In a robot's wrist, this pulley takes the belt drive of the torch's turning axis and passes it to an 8 mm shaft. The belt is 6 mm wide with S4.5M teeth and comes from a 15-tooth pulley; the reduction is 4 to 1. Take the outer face of the shaft's bearing as zero: the belt's middle runs 5 mm outside it, and the shaft ends at 6 mm with an M4 thread. A 3 mm wide key, 6 mm long with round ends, fills that length and stands 1.3 mm out of the shaft. The bearing's outer ring, which must not be touched, begins at 13.6 mm diameter. A cover lies at 12.5 mm, and 92 mm is free across. The motor's pulley guides the belt on the inner side only. Peak torque is 2 N m; 3,000 are made yearly.

Four times 15 gives 60 teeth, with the tips on 85.1 mm. The flange makes it 88.1 mm, inside the 92 mm that is free. It stands on the outer side, opposite the motor pulley's, so the belt is held both ways.

The key is the tight spot. 2 N m at 4 mm radius is 500 N on 3.9 mm² of straight flank, or 128 N/mm², which aluminium 6061-T6 bears. The light metal also keeps down the inertia of the largest wheel in the drive.

A 12.8 mm hub rests on the bearing's inner ring and stays clear of the outer one. The web ends 0.5 mm beyond the shaft, so the end washer clamps the pulley and not the shaft.

The outer face is recessed 4 mm deep over 72 mm. Without that, washer and screw head would stand 15.5 mm out and hit the cover; with it they end at 11.5 mm. The pulley is turned, and the grooves are milled up to the flange.

CAD program (build123d, mm):

```python
"""T pulley: z = 0 in the belt's middle, 5 mm outside the bearing's outer face; +z points outward, to the cover."""

from collections import namedtuple
from math import acos, asin, atan2, cos, degrees, hypot, pi, radians, sin, sqrt, tan
from build123d import *

CUT = Mode.SUBTRACT
X, Y, Z = Vector(1, 0, 0), Vector(0, 1, 0), Vector(0, 0, 1)
PLUG = 9.728  # pipe thread R 1/8, ISO 7-1
PITCH = {3: 0.5, 4: 0.7, 5: 0.8, 6: 1, 8: 1.25, 10: 1.5, 12: 1.75, 16: 2, 20: 2.5, PLUG: 0.907}
LEAD_IN = 0.5
FLOAT = 0.5


def polar(r, angle):
    return r * cos(radians(angle)), r * sin(radians(angle))


def facing(at, way):
    """A frame with its z along way."""
    across = Y if abs(way.X) > 0.99 else X
    return Plane(at, x_dir=across - way * across.dot(way), z_dir=way).location


def point(frame, at):
    return (frame * Pos(*at)).position


def direction(frame, way):
    return point(frame, way) - frame.position


def pilot(c):
    """Diameter and depth of the hole that is drilled before a tap or a reamer."""
    if "tap" in c.kind:
        return round(c.d - PITCH[c.d] + 0.001, 1), c.depth + 2 * PITCH[c.d] * (c.kind == "tap")
    return c.d - (0.2 if c.d < 10 else 0.4), c.depth + (c.kind == "blind ream")


def machine(features):
    """Cuts the features out of the part that is being built."""
    tools = []
    for c in features:
        plane = Plane(facing(c.at, c.way))
        if c.kind == "face":
            tools.append(Solid.make_box(*c.d, c.depth, Plane(plane.location * Pos(-c.d[0] / 2, -c.d[1] / 2, -c.depth))))
            continue
        r = c.d / 2
        side = [(r, 0), (r, -c.depth), (0, -c.depth)]
        if c.kind in ("tap", "blind ream"):
            core, floor = pilot(c)[0] / 2, pilot(c)[1]
            side[2:] = [(core, -c.depth), (core, -floor), (0, -floor - core * tan(radians(20)))]
        if c.kind == "fit":
            side[:1] = [(r + LEAD_IN, 0), (r, -LEAD_IN)]
        half = Face(Wire.make_polygon([plane.from_local_coords((u, 0, v)) for u, v in [(0, 0), *side]]))
        tools.append(Solid.revolve(half, 360, Axis(c.at, c.way)))
    if tools:
        add(tools, mode=CUT)


def corners(points, r=0):
    """The corner circles of an anticlockwise polygon; a point may give its own radius."""
    circles = []
    for a, b, c in zip(points[-1:] + points[:-1], points, points[1:] + points[:1]):
        into, out = (Vector(b[:2]) - Vector(a[:2])).normalized(), (Vector(c[:2]) - Vector(b[:2])).normalized()
        radius = b[2] if len(b) > 2 else r
        centre = Vector(b[:2]) + (out - into).normalized() * (radius / sqrt((1 + into.dot(out)) / 2))
        circles.append((centre.X, centre.Y, radius if into.cross(out).Z > 0 else -radius))
    return circles


def oblong(u0, u1, v0, v1, r=0):
    return corners([(u0, v0), (u1, v0), (u1, v1), (u0, v1)], r)


def straights(circles, grow=0):
    """The straights of a band laid anticlockwise round circles (x, y, r); a negative r is a hollow corner."""
    lines = []
    for (x0, y0, r0), (x1, y1, r1) in zip(circles, circles[1:] + circles[:1]):
        out = Vector(polar(1, degrees(atan2(y1 - y0, x1 - x0) - acos((r0 - r1) / hypot(x1 - x0, y1 - y0)))))
        lines.append((Vector(x0, y0) + out * (r0 + grow), Vector(x1, y1) + out * (r1 + grow)))
    return lines


def outline(circles, plane=Plane.XY, grow=0):
    """A sketch of that band, grown all round by grow."""
    lines = straights(circles, grow)
    with BuildSketch(plane) as sketch:
        with BuildLine():
            for (a, b), (c, d) in zip(lines, lines[1:] + lines[:1]):
                Line(a, b)
                if (c - b).length > 1e-6:
                    TangentArc(b, c, tangent=b - a)
        make_face()
    return sketch.sketch


def across(axis, at):
    """The sketch plane square to an axis: (y, z) on x, (x, z) on y, (x, y) on z."""
    return {"x": Plane.YZ.offset(at), "y": Plane.XZ.offset(-at), "z": Plane.XY.offset(at)}[axis]


def slab(circles, axis, start, end, mode=Mode.ADD, grow=0, edge=(0, 0)):
    """Extrudes an outline along an axis; edge rounds its rims at the start and at the end."""
    way = {"x": X, "y": Y, "z": Z}[axis] * (1 if end > start else -1)
    with BuildPart() as feature:
        extrude(outline(circles, across(axis, start), grow), amount=abs(end - start), dir=way)
        for k, r in zip((0, -1), edge):
            if r:
                fillet(feature.faces().sort_by(Axis((0, 0, 0), way))[k].edges(), r)
    add(feature.part, mode=mode)


def turned(profile, frame=Location(), mode=Mode.ADD):
    """Revolves a profile of (diameter, z) about z; a third figure chamfers that corner, or rounds it if negative."""
    with BuildSketch(Plane.XZ) as half:
        with BuildLine():
            Polyline(*[(p[0] / 2, p[1]) for p in profile], close=True)
        make_face()
        for d, z, size in (p for p in profile if len(p) > 2):
            corner = half.vertices().sort_by_distance((d / 2, z))[0]
            if size > 0:
                chamfer(corner, size)
            else:
                fillet(corner, -size)
    revolve(frame * half.sketch, Axis(frame.position, direction(frame, Z)), mode=mode)


def keyway(shaft, z0, z1, mode=CUT):
    """A hub's keyway on +x, or the key itself."""
    width, over = KEYS[shaft]
    slab(oblong(0, shaft / 2 + over - (0 if mode == CUT else 0.2), -width / 2, width / 2), "z", z0, z1, mode)


KEYS = {8: (3, 1.4), 16: (5, 2.3), 19: (6, 2.8)}  # shaft: key width, depth in the hub; all 8 mm shafts take the small servo motors' key
BELT_PITCH = 4.5
T_BELT = (207, 15, 60)
T_BELT_Y = 87
GROOVE_DEPTH, GROOVE_ROOT, GROOVE_TIP, GROOVE_MOUTH, CORD = 1.8, 1.35, 0.45, 3.66, 0.4  # of the pulleys, for round teeth S4.5M; the belt's cords lie CORD above their tips
PIVOT_Z = (62, 82)
BEVEL_END = 88


def tip_d(teeth):
    return teeth * BELT_PITCH / pi - 2 * CORD


PULLEY_HALF = 3.5
PULLEY_TOP = 5.5
Pulley = namedtuple("Pulley", "teeth profile features key")


def driven_rim(teeth):
    tip = tip_d(teeth)
    return [(tip, -PULLEY_HALF), (tip, PULLEY_HALF), (tip + 3, PULLEY_HALF), (tip + 3, PULLEY_TOP)]


T_PULLEY_WEB = BEVEL_END + FLOAT - T_BELT_Y
T_PULLEY = Pulley(T_BELT[2], [(8, PIVOT_Z[1] - T_BELT_Y), (12.8, PIVOT_Z[1] - T_BELT_Y), (12.8, -PULLEY_HALF), *driven_rim(T_BELT[2]), (72, PULLEY_TOP), (72, T_PULLEY_WEB, -1), (8, T_PULLEY_WEB)],
                  (), (8, PIVOT_Z[1] - T_BELT_Y, T_PULLEY_WEB))


def groove(teeth, cutter=0):
    """The edges of the groove on +x: tip radius, flank, root, flank and tip radius; with a cutter's radius, its path."""
    r, tip = tip_d(teeth) / 2, GROOVE_TIP + cutter
    half = degrees(asin(GROOVE_MOUTH / 2 / (r - GROOVE_TIP)))
    root = (r - GROOVE_DEPTH + GROOVE_ROOT, 0, cutter - GROOVE_ROOT)
    (a, b), (c, d), _ = straights([(*polar(r - GROOVE_TIP, -half), tip), root, (*polar(r - GROOVE_TIP, half), tip)])
    with BuildLine(mode=Mode.PRIVATE) as line:
        RadiusArc(polar(r + cutter, -half), a, -tip)
        Line(a, b)
        TangentArc(b, c, tangent=b - a)
        Line(c, d)
        RadiusArc(d, polar(r + cutter, half), -tip)
    return line.edges().sort_by(Axis.Y)


pulley = T_PULLEY

form = groove(pulley.teeth)
start, stop = form[0] @ 0, form[-1] @ 1
with BuildSketch() as gap:
    with BuildLine():
        add(form)
        Polyline(stop, stop * 1.1, start * 1.1, start)
    make_face()
with BuildPart() as wheel:
    turned(pulley.profile)
    with BuildSketch(Plane.XY.offset(-PULLEY_HALF)):
        with PolarLocations(0, pulley.teeth):
            add(gap.sketch)
    extrude(amount=2 * PULLEY_HALF, dir=Z, mode=CUT)
    machine(pulley.features)
    if pulley.key:
        keyway(*pulley.key)

result = wheel.part
```
